Eight joints on each harvester head, at both ends of the knife and saw cylinders, take the same pin: 1,200 a year. Every joint is a fork 56 mm wide with a 27 mm slot, closed round a 25 mm wide lug whose hardened bush has a 25 mm bore, with a grease groove 10 mm wide round its middle. The worst cylinder pushes with 55 kN. The fork has an M8 thread in its outer face, 23 mm from the pin's axis, for a hexagon screw. Once the cylinder is in place, only one side of the joint can be reached. Rotation has to stay in the bush, which is fed with grease from an M10 x 1 nipple on the side that can be reached.

Everything that holds or feeds the pin has to be on one side, so a circlip at the far end is out. Instead the pin has a flange, and one M8 screw through it both keeps the pin in and stops it turning in the fork. The flange is 62 mm across, just enough to lie under the whole screw head, and 6 mm thick.

The shank is 24.9 mm, so it slides in by hand. Each half of the load passes from the middle of a fork cheek to the middle of the bush's land beside the groove, 12 mm further in, so bending reaches 55 kN / 2 × 12 mm = 0.33 kN m, or 222 MPa after the 9 mm grease bore. Mild steel yields at about 225 MPa and would have nothing in hand; quenched and tempered 42CrMo4 has plenty. The groove leaves 15 mm of the bush's length to bear, which sees 55 kN / (25 × 15) = 147 MPa, hence an induction hardened and ground surface.

Grease enters on the axis and leaves by a 3 mm hole at mid-length, in the middle of the bush. A small relief under the flange lets the grinding wheel run out.

The model, in build123d:

```python
"""Fork pin. A screw through its flange holds it in the cylinder's fork, so that it turns only in the bush."""

import math
from build123d import *

PIN_PLAY = 0.1
BIG_PIN = 60
LUG_PIN = 25
FORK_W = 56
FORK_FLANGE, FORK_FLANGE_T, FORK_SCREW = 62, 6, 23
GREASE_WAY, GREASE_HOLE = (10, 1, 9), 3  # thread, pitch and thread length
UP = (0, 0, 1)
RIGHT = (1, 0, 0)
AFT = (0, 1, 0)
CUT = Mode.SUBTRACT
HANGING = (Align.CENTER, Align.CENTER, Align.MAX)


def facing_up(edges):
    face = Face(Wire(edges))
    return face if face.normal_at().Z > 0 else -face


def outline(corners):
    """A face from corners (x, y) or (x, y, radius)."""
    points, runs = [Vector(c[0], c[1]) for c in corners], []
    for k, (p, corner) in enumerate(zip(points, corners)):
        a, b = (points[k - 1] - p).normalized(), (points[(k + 1) % len(points)] - p).normalized()
        r, half = (*corner, 0)[2], math.radians(a.get_angle(b)) / 2
        runs.append((p + a * r / math.tan(half), p + (a + b).normalized() * (r / math.sin(half) - r), p + b * r / math.tan(half)) if r else (p,))
    return joined(runs)


def joined(runs):
    edges = []
    for run, following in zip(runs, runs[1:] + runs[:1]):
        edges += [Edge.make_three_point_arc(*run)] if len(run) == 3 else []
        edges += [Edge.make_line(run[-1], following[0])] if (Vector(run[-1]) - Vector(following[0])).length > 1e-6 else []
    return facing_up(edges)


def disc(d, x=0, y=0):
    return Face(Wire.make_circle(d / 2, Plane((x, y, 0))))


def half(corners):
    """The half section (r, z) of a round piece."""
    return Plane.XZ * outline(corners)


def at(x=0, y=0, z=0, up=UP, along=None):
    """A place with the piece's z pointing up and its x along."""
    return Location(Plane((x, y, z), x_dir=along or (AFT if abs(up[0]) > 0.99 else RIGHT), z_dir=up))


def holes(places, d):
    with Locations(*places):
        Hole(d / 2)


def ported(places, d, pitch, thread, depth):
    """Holes that run down the places' z, tapped at the mouth."""
    with Locations(*places):
        Cylinder(d / 2, thread, align=HANGING, mode=CUT)
        Cylinder((d - pitch) / 2, depth, align=HANGING, mode=CUT)


def relief(r):
    """The run-out for the grinding wheel under a head."""
    return [(r - 0.3, 0), (r - 0.3, -2), (r, -2)]


def grease_way(top, level):
    """A way from a nipple on the axis at z = top to the pin's side at z = level."""
    ported([(0, 0, top)], *GREASE_WAY, top - level + GREASE_HOLE)
    extrude(at(0, 0, level, AFT) * disc(GREASE_HOLE), BIG_PIN, mode=CUT)


r, flange, t = (LUG_PIN - PIN_PLAY) / 2, FORK_FLANGE / 2, FORK_FLANGE_T
with BuildPart() as part:
    revolve(half([(0, t), (flange - 1, t), (flange, t - 1), (flange, 0), *relief(r), (r, 1 - FORK_W), (r - 1, -FORK_W), (0, -FORK_W)]), Axis.Z)
    holes([(FORK_SCREW, 0)], 9)
    grease_way(t, -FORK_W / 2)

result = part.part
```
